Hold a 380 g touch display in the front of a culture station's base, and close that opening against splashes and wiping; 160 are needed a year. With x from the station's middle, y back from its front and z up from the bench, the sheet-metal opening is 220 mm wide outside and 217 mm inside, with 14 mm outer corners, lies between a floor plate's top at z 45.5 and a deck's underside at z 194.5, and leans back 8° in a plane through y 10 at z 40. The display's glass is 214 x 139 x 1.5 mm, centred 86 mm up that slope, with a 178 x 104 mm body behind it; two 2.9 mm tapping screws come up through the 4 mm floor plate at x ±40, y 34.

A leaning frame with a rebate, a spigot and screw bosses would suit moulding, but 160 a year does not pay for a mould. It is powder printed in PA12, smoothed and painted.

The frame is 220 x 158 mm and 10 mm thick, with its front edges rounded by 2 mm for wiping. A rebate 1.5 mm deep sets the glass flush, with 0.5 mm all round. The window of 186 x 112 mm clears the display's body by 4 mm and leaves a land about 14 mm wide, enough to glue the glass down without clips.

Behind the frame, a spigot with a 2.5 mm wall reaches 8 mm into the housing. It has 0.5 mm at each side and 0.8 mm under the deck, so it centres the frame and covers the joint. Two bosses, 12 mm wide and high, reach back along the floor plate and have 2.3 mm holes. The 13 mm screws bite 9 mm into them from below, where no head is seen.

The process sets the gaps round glass and spigot: powder printing holds about ±0.3%, which is 0.65 mm on the width of rebate or spigot and 0.45 mm on the spigot's height. Gaps of 0.3 mm would give only 0.6 mm of play across the width and 0.3 mm under the deck, so that the glass or the frame might not go in. With 1 mm across the width and 0.8 mm under the deck, at least 0.35 mm is left for paint.

CAD program (build123d, mm):

```python
"""Bezel."""

import math
from build123d import *

LEAN = 8  # every front leans back by this angle
SHEET = 1.5
TOWER_W = 220
TOWER_R = 14
UNDER_Z = 40
DECK_Z = 196
BEZEL_T = 10
FLOOR_T = 4
FLOOR_TOP = UNDER_Z + SHEET + FLOOR_T
BEZEL_H, GLASS_SIZE, GLASS_V, BEZEL_SCREWS = 158, (214, 139), 86, [(-40, 34), (40, 34)]
SIN, COS, TAN = (f(math.radians(LEAN)) for f in (math.sin, math.cos, math.tan))


def leaning(y, z):
    """A front's plane: u to the right, v up the slope, its normal toward the operator."""
    return Plane((0, y, z), (1, 0, 0), (0, -COS, SIN))


FACE = leaning(BEZEL_T, UNDER_Z)


def block(x, y, z):
    """A box between two values on each axis."""
    return Solid.make_box(x[1] - x[0], y[1] - y[0], z[1] - z[0], Plane((x[0], y[0], z[0])))


def bore(plane, points, d, start, end):
    """Takes round holes out of the part that is being built."""
    add([Solid.make_cylinder(d / 2, end - start, Plane(plane.from_local_coords((u, v, start)), z_dir=plane.z_dir)) for u, v in points], mode=Mode.SUBTRACT)


BACK = Plane((0, 0, 0), (1, 0, 0), (0, -1, 0))  # u is x, v is z, and the normal is -y

with BuildPart() as bezel:
    with BuildSketch(FACE):
        with Locations((0, BEZEL_H / 2 - 0.5)):
            RectangleRounded(TOWER_W, BEZEL_H, TOWER_R + 1)
    extrude(amount=BEZEL_T)
    fillet(bezel.faces().sort_by(Axis(FACE.origin, FACE.z_dir))[-1].edges(), 2)
    with BuildSketch(BACK.offset(-BEZEL_T)):  # a spigot centres it in the shell, with room for the print's scatter and paint
        with Locations((0, (FLOOR_TOP + DECK_Z - SHEET - 0.8) / 2)):
            RectangleRounded(TOWER_W - 2 * SHEET - 1, DECK_Z - SHEET - 0.8 - FLOOR_TOP, TOWER_R - 1.5)
            RectangleRounded(TOWER_W - 2 * SHEET - 6, DECK_Z - SHEET - 5.8 - FLOOR_TOP, TOWER_R - 4, mode=Mode.SUBTRACT)
    spigot = extrude(amount=-40, mode=Mode.PRIVATE)
    add(split(split(spigot, FACE.offset(1), Keep.BOTTOM, mode=Mode.PRIVATE), FACE.offset(-8), Keep.TOP, mode=Mode.PRIVATE))
    for x, y in BEZEL_SCREWS:
        add(block((x - 6, x + 6), (BEZEL_T, y + 6), (FLOOR_TOP, FLOOR_TOP + 12)))
    bore(Plane.XY, BEZEL_SCREWS, 2.3, FLOOR_TOP, FLOOR_TOP + 12)
    with BuildSketch(FACE.offset(BEZEL_T)):
        with Locations((0, GLASS_V)):
            RectangleRounded(GLASS_SIZE[0] + 1, GLASS_SIZE[1] + 1, 12.5)
    extrude(amount=-1.5, mode=Mode.SUBTRACT)
    with BuildSketch(FACE):
        with Locations((0, GLASS_V)):
            RectangleRounded(186, 112, 4)
    extrude(amount=BEZEL_T, mode=Mode.SUBTRACT)

result = bezel.part
```
